At the end of each arm of a spraying drone, this part joins the motor to the arm and houses its speed controller. The motor's 89 mm flange sits on top, with M3 threads at ±22 mm in both directions from the rotor axis; the 40 mm arm tube ends 70 mm from that axis, and its centreline crosses the flange plane at 46 mm, rising 3 degrees toward the craft. The tube has a 4 mm hole in its underside, about 94 mm from the rotor axis. A separate upper clamp half has M3 screws about 86 and 100 mm from the rotor axis, 26.5 mm to each side. Below hang a spray rod on two M3 screws at ±15 mm across the arm and a small glued lamp of 38 x 22 mm, centred 41 mm toward the craft, and inside goes a potted controller of 44 x 34 x 12 mm that needs cooling. Thrust reaches 142 N, giving 10 N·m at the tube's end; mist gets in. 12,000 a year.

Heat and shape both point to a die casting: A380 carries the controller's heat straight to the downwash, and one shot makes bowl, neck and cradle at 12,000 a year. It parts at the rim and along the cradle. The cradle tilts by 3 degrees, so its ears have 4 degrees of draft, which leaves 1 degree at their ends toward the craft; with 2 degrees those ends would undercut the die by 1 degree, or 0.1 mm.

The bowl is 23 mm deep with walls and floor of 2.5 mm. The controller is bonded to the floor, which leaves 8.5 mm above it for the motor leads. Four pillars rise beside it to the rim, so the motor screws pass from below without bending the floor.

The neck runs into a half-round cradle with a 3 mm wall that grips 40 mm of tube; its ears are tapped M3 for the upper half. A 4 mm pin hole goes up through cradle and tube, to set the motor's angle and keep it from pulling off if the clamp slackens.

A raised pad underneath gives the rod's M3 threads their depth. Since mist gets in, a 3.4 mm hole drains the bowl. With the arm level the floor falls 3 degrees toward the craft, so the hole is on that low side, 31 mm from the rotor axis toward the craft and 14 mm to the side, just clear of the lamp. The pocket over the lamp lies there too, 2.5 mm below the floor; left open, it would keep nearly 4 mm of liquid, and nearly 5 mm with the hole only 12 mm toward the craft. So once the lamp is wired and glued on, and before the motor closes the bowl, hold the arm level and pour potting resin into the pocket until it reaches the lowest edge of the floor; the hole lies less than 0.2 mm above that edge. Resin flush with the sloping floor would still leave 1.3 mm of liquid at the pocket's far end, under the neck.

The part in CadQuery (millimetres):

```python
"""Motor base."""

import math
import cadquery as cq


def sin(degrees):
    return math.sin(math.radians(degrees))


def cos(degrees):
    return math.cos(math.radians(degrees))


def tan(degrees):
    return math.tan(math.radians(degrees))


def four(x, y):
    return [(-x, -y), (x, -y), (x, y), (-x, y)]


HINGE_R = 250
MOTOR_TILT = 3
DRAFT = 1
TUBE_D = 40
TUBE_L = 350
TUBE_START = 40
MOTOR_D, NECK_R, NECK_X = 89, 664, 46
CLAMP_L = 64
CLAMP_X = -47
SPRING_PIN_D, KEY_PIN_L, KEY_PIN_Z = 4, 8, -26
CLAMP_SCREWS = [(CLAMP_X + x, y) for x, y in four(7, 26.5)]
TUBE_STOP = HINGE_R + TUBE_START + TUBE_L - NECK_R
BASE_DEPTH, BASE_FLOOR, PAD_Z = 23, -20.5, -26
SEAT_SCREWS = four(22, 22)
ROD_SCREW = 15
LIGHT_X = -41
SEAT_SCREW_Z = -20

NECK = cq.Location((-NECK_X, 0, 0), (0, 1, 0), MOTOR_TILT)


def on_neck(part):
    """A part drawn in the neck's frame, put in its place."""
    return cq.Workplane(obj=part.val().moved(NECK))


def turned(points):
    """A solid of revolution about z, from (radius, z)."""
    return cq.Workplane("XZ").polyline(points).close().revolve(360, (0, 0, 0), (0, 1, 0))


def barrel(points):
    """A solid of revolution about x, from (x, radius)."""
    return cq.Workplane("XY").polyline(points).close().revolve(360, (0, 0, 0), (1, 0, 0))


def peg(d, z0, z1, x=0, y=0, draft=DRAFT):
    """A boss or core pin that stands on z0 and narrows to d at z1."""
    h = abs(z1 - z0)
    cone = cq.Solid.makeCone(d / 2 + h * tan(draft), d / 2, h, cq.Vector(x, y, z0), cq.Vector(0, 0, z1 - z0))
    return cq.Workplane(obj=cone)


def drafted(w, h, r, x, z0, z1, draft=DRAFT):
    """A rounded oblong laid on z0 and drawn down to z1, narrowing as it goes."""
    oblong = cq.Sketch().rect(w, h).vertices().fillet(r)
    return (
        cq.Workplane("XY")
        .placeSketch(oblong)
        .extrude(z0 - z1, taper=draft)
        .mirror("XY")
        .translate((x, 0, z0))
    )


def drilled(x, y, z, d, depth, tip=0.3):
    """What a drill takes out on its way up from z."""
    return turned([(0, -1), (d / 2, -1), (d / 2, depth), (0, depth + tip * d)]).translate((x, y, z))


def over_base():
    """All that lies above the motor base's rim and cradle."""
    return (
        cq.Workplane("XZ")
        .polyline([(150, 0), (150, 90), (-NECK_X - 150, 90), (-NECK_X - 150, 150 * tan(MOTOR_TILT)), (-NECK_X, 0)])
        .close()
        .extrude(150, both=True)
    )


def motor_base_skin():
    r = MOTOR_D / 2
    beyond = (
        cq.Workplane(cq.Plane((-CLAMP_L, 0, 0), (0, 1, 0), (cos(6), 0, sin(6))))
        .rect(200, 200)
        .extrude(-50)
    )
    neck = (
        barrel([(-CLAMP_L - 5, 0), (-CLAMP_L - 5, 23), (TUBE_STOP + 4, 23), (0, 20), (20, 20), (20, 0)])
        .union(drafted(25, 63, 5, CLAMP_X, 1, -6.5, MOTOR_TILT + DRAFT))  # the ears tilt with the cradle, and must still leave the die
        .union(peg(9, -18, KEY_PIN_Z, CLAMP_X, draft=5))
        .cut(beyond)
    )
    return (
        turned([(0, 0), (r, 0), (r - 0.6, -15), (r - 7, -BASE_DEPTH), (0, -BASE_DEPTH)])
        .union(on_neck(neck))
        .union(peg(42, -BASE_DEPTH, PAD_Z, draft=5))
        .union(drafted(48, 18, 3, LIGHT_X + 4, -16, PAD_Z, 3))
        .cut(over_base())
    )


def motor_base_blank():
    r = MOTOR_D / 2
    tube = barrel([(-CLAMP_L - 5, 0), (-CLAMP_L - 5, TUBE_D / 2), (TUBE_STOP, TUBE_D / 2), (TUBE_STOP, 18.5), (0, 17), (22, 17), (22, 0)])
    base = (
        motor_base_skin()
        .cut(turned([(0, 0), (r - 2.5, 0), (r - 3.1, -14), (r - 8.3, BASE_FLOOR), (0, BASE_FLOOR)]))
        .cut(on_neck(tube))
        .cut(drafted(34, 11, 3, LIGHT_X, -12, PAD_Z + 3, 3))  # the pocket over the lamp, filled with resin once that is wired
    )
    for x, y in SEAT_SCREWS:
        base = base.union(peg(7.5, BASE_FLOOR, 0, x, y, 1.5))
    for x, y in SEAT_SCREWS:
        base = base.cut(peg(2.5, 0, -7, x, y, 2))
    return base


piece = motor_base_blank()

# the cradle's holes
for x, y in CLAMP_SCREWS:
    piece = piece.cut(on_neck(cq.Workplane("XY", origin=(x, y, 1)).circle(3 / 2).extrude(-9)))
piece = piece.cut(on_neck(drilled(CLAMP_X, 0, KEY_PIN_Z, SPRING_PIN_D, KEY_PIN_L)))  # clocks the drive on its tube, and keeps it there

# the base's holes
for x, y in SEAT_SCREWS:
    piece = piece.cut(drilled(x, y, -BASE_DEPTH, 6, BASE_DEPTH + SEAT_SCREW_Z, tip=0))
    piece = piece.cut(drilled(x, y, -BASE_DEPTH, 3.4, BASE_DEPTH + 2))
for y in (-ROD_SCREW, ROD_SCREW):
    piece = piece.cut(drilled(0, y, PAD_Z, 3, 7, tip=0))
piece = piece.cut(drilled(LIGHT_X + 12, -4, PAD_Z, 6, 7))
piece = piece.cut(drilled(-31, -14, -BASE_DEPTH, 3.4, 4))  # the last one drains the base, on its low side and clear of the lamp

result = piece
```
